- One of two identical layers that make up a drive wheel of a cardboard classroom robot. Children screw the wheel together.
- Datum: the axle. A flat two-armed servo horn carries the wheel, with screw holes 13 mm from the axle on opposite sides.
- Two 2 x 8 mm screws pass through both layers and must go right through the 1.5 mm thick horn.
- On the axle a screw head, 4 mm across and 1.6 mm high, stands on the horn's face. A screwdriver must still reach it.
- The horn turns at 110 rpm; the robot should reach 0.25 m/s.
- The robot's underside lies 19 mm below the axle and should clear the desk by 8 mm there.
- Each wheel carries 0.6 N, and 0.13 N m when a child holds it.
- Dry desks and mats. Four in each robot: 8,000 a year.

Ground clearance sets the diameter. Speed alone needs a radius of 22 mm, clearance needs 27 mm. At 58 mm across, the wheel leaves 10 mm under the body at the axle and runs at 11.5 rad/s × 0.029 m = 0.33 m/s.

The disc is 3 mm card, B flute. Two layers make 6 mm, so an 8 mm screw has 2 mm left for the 1.5 mm horn. A held wheel puts 0.13 / 0.026 = 5 N on each screw, or 0.4 N/mm² on the card.

The 4.2 mm bore centres the inner layer on the 4 mm screw head and lets the screwdriver through the outer one. The screw holes are 2.2 mm.

Sixteen notches, about 4 mm wide and 1.3 mm deep, interrupt the rim. Over such a gap the wheel drops by less than 0.1 mm, so it still rolls evenly. One stroke of a steel-rule die cuts rim, bore and holes together, which keeps them concentric.

CAD program (CadQuery, mm):

```python
"""Wheel disc."""

import cadquery as cq

SCREW_HOLE = 2.2  # for the 2 mm screws of the wheels
WHEEL_D = 58
DISC = 3
NOTCHES, NOTCH_W, NOTCH_DEEP = 16, 4, 1.3
WHEEL_BORE = 4.2  # pilots on the head of the horn screw
HORN_R = 13  # radius of the wheel screws

notch = (
    cq.Workplane("XY")
    .polyline([(0, 0), (2 * NOTCH_DEEP, -NOTCH_W), (2 * NOTCH_DEEP, NOTCH_W)])
    .close()
    .extrude(DISC)
)
notches = (
    cq.Workplane("XY")
    .polarArray(WHEEL_D / 2 - NOTCH_DEEP, 0, 360, NOTCHES)
    .eachpoint(lambda loc: notch.val().moved(loc))
)

disc = (
    cq.Workplane("XY")
    .circle(WHEEL_D / 2)
    .circle(WHEEL_BORE / 2)
    .polarArray(HORN_R, 0, 360, 2)
    .circle(SCREW_HOLE / 2)
    .extrude(DISC)
    .cut(notches)
)

result = disc
```
